- Function: moves a hand-set crossbar ±10 mm when a knob turns a pinion above it.
- Pinion: stainless, 18 teeth, module 0.8, 20° pressure angle, 6 mm wide. Its axis lies across the bar, 16.5 mm above the floor of the rack's recess, at the middle of its length.
- Recess: in the bar's front face, 62.6 mm long, 6 deep, 10.8 from floor to the bar's top. Its inner corners have a 3.2 mm radius.
- Fastening points: two M2 threads in the recess's back wall, 42 mm apart, 3 mm above the floor.
- Nothing may stand out of the bar's front or top, which slide in a close guide.
- Force: up to 50 N along the teeth, by hand. Dry, rarely greased.
- Five needed a year.

The pinion sets the teeth: module 0.8, with the pitch line 16.5 - 7.2 = 9.3 mm above the recess floor. Free-cutting brass runs well against a stainless pinion with little grease. At 50 N a tooth 5.8 mm wide sees about 50 / (5.8 x 0.8 x 0.4) = 27 MPa, so strength doesn't decide the material.

I mill a small bar and then its 21 tooth gaps, one by one, with a module 0.8 form cutter for racks, stepped by 2.513 mm. It is 56 mm long, so its square ends stop just short of the recess's 3.2 mm corner rounds and it seats flat on the back wall. The width of 5.8 keeps its face 0.2 mm behind the bar's, and the tooth tips end 0.7 mm below the bar's top.

Two M2 screws go in from the front, with their heads sunk in 4.2 mm counterbores. These end 5.1 mm above the floor and leave 3.2 mm of metal under the tooth roots.

CAD program (CadQuery, mm):

```python
"""Rack. X runs along the bar from the middle of the recess's length, Y to the rear and Z up; the recess's floor is at z = 99.5 and the bar's front face at y = -23."""

from math import pi, radians, tan
import cadquery as cq

CLEAR = {1.6: 1.8, 2: 2.2, 3: 3.4, 4: 4.5, 5: 5.5, 6: 6.6}
KNOB_Z = 116
BAR_HW = 23
RACK_MODULE, RACK_PINION, RACK_L, RACK_W, RACK_BOTTOM, RACK_SCREWS = 0.8, 18, 56, 6, 99.5, (-21, 21)
RACK_PITCH_Z, RACK_GAPS = KNOB_Z - RACK_MODULE * RACK_PINION / 2, 10

pitch, flank = pi * RACK_MODULE, tan(radians(20))

rack = cq.Workplane("XY", origin=(0, -BAR_HW + 0.2, RACK_BOTTOM)).box(
    RACK_L, RACK_W - 0.2, RACK_PITCH_Z + RACK_MODULE - RACK_BOTTOM, centered=(True, False, False)
)

gap = [(s * (pitch / 4 + 0.02 + h * flank), RACK_PITCH_Z + h) for s, h in ((-1, 1.2 * RACK_MODULE), (-1, -1.25 * RACK_MODULE), (1, -1.25 * RACK_MODULE), (1, 1.2 * RACK_MODULE))]
gaps = cq.Workplane("XZ")
for k in range(-RACK_GAPS, RACK_GAPS + 1):
    gaps = gaps.polyline([(x + k * pitch, z) for x, z in gap]).close()
rack = rack.cut(gaps.extrude(BAR_HW))

result = (
    rack.copyWorkplane(cq.Workplane("XZ", origin=(0, -BAR_HW, RACK_BOTTOM + 3)))
    .pushPoints([(x, 0) for x in RACK_SCREWS])
    .cboreHole(CLEAR[2], 4.2, 2.4)
)
```
